- Sits under the centre bolt of a mower's blade, spreads its force and keeps the blade central.
- Datum: the blade's underside. The blade is 4 mm thick, with a 25 mm hole, and weighs about 0.8 kg.
- Above the blade is a sleeve with a 25 mm bore, 36 mm across at its end. The engine's shaft ends inside it, 20 mm above the datum.
- The bolt is 3/8-24 UNF with a 22 mm flange, and clamps with up to 35 kN.
- Two M10 bolts hold the blade too, with 0.4 mm of play both in the blade and in the plate above it. Their heads leave a circle of 57 mm free.
- 3,000 rpm, in wet grass. 800 a year.

The bolt's flange is smaller than the blade's hole, so a disc must bridge the gap. It is 40 mm across, covers the sleeve's whole end face and stays clear of the M10 heads. At 5 mm thick it shears on π × 25 × 5 = 393 mm²: 35 kN give 89 MPa, which suits S355.

A pilot of 24.96 mm does the centring. It is 10 mm long, so it passes through the blade, enters the sleeve by 6 mm and stops 10 mm short of the shaft. With 0.02 mm to either side in the sleeve and again in the blade, the blade can sit at most 0.04 mm off the bore's centre: 0.8 kg × 0.00004 m × 314² = 3.2 N. On the M10 bolts alone it could be 0.4 mm and 32 N.

Disc and pilot are turned from one bar. A 0.5 mm chamfer leads the pilot in, and the 10 mm bore clears the bolt.

The part in OpenSCAD (millimetres):

```openscad
// Blade washer. Its pilot passes through the blade and centres it on the sleeve's bore.
//
// Drawn upside down: the origin is on the blade's underside, and z points down, away from the blade.

$fn = 96;

LEAD = 0.5;
SHAFT_PLAY = 0.04;  // of a keyed shaft in its reamed bore
ENGINE_SHAFT = 25;
PILOT_D = ENGINE_SHAFT - SHAFT_PLAY;  // of the blade's washer
PILOT_L = 10;

outside = 40;
hole = 10;
thickness = 5;

module washer() {
    rotate_extrude()
        polygon([
            [hole / 2, -PILOT_L],
            [PILOT_D / 2 - LEAD, -PILOT_L],
            [PILOT_D / 2, -PILOT_L + LEAD],
            [PILOT_D / 2, 0],
            [outside / 2, 0],
            [outside / 2, thickness - LEAD],
            [outside / 2 - LEAD, thickness],
            [hole / 2, thickness]
        ]);
}

washer();
```
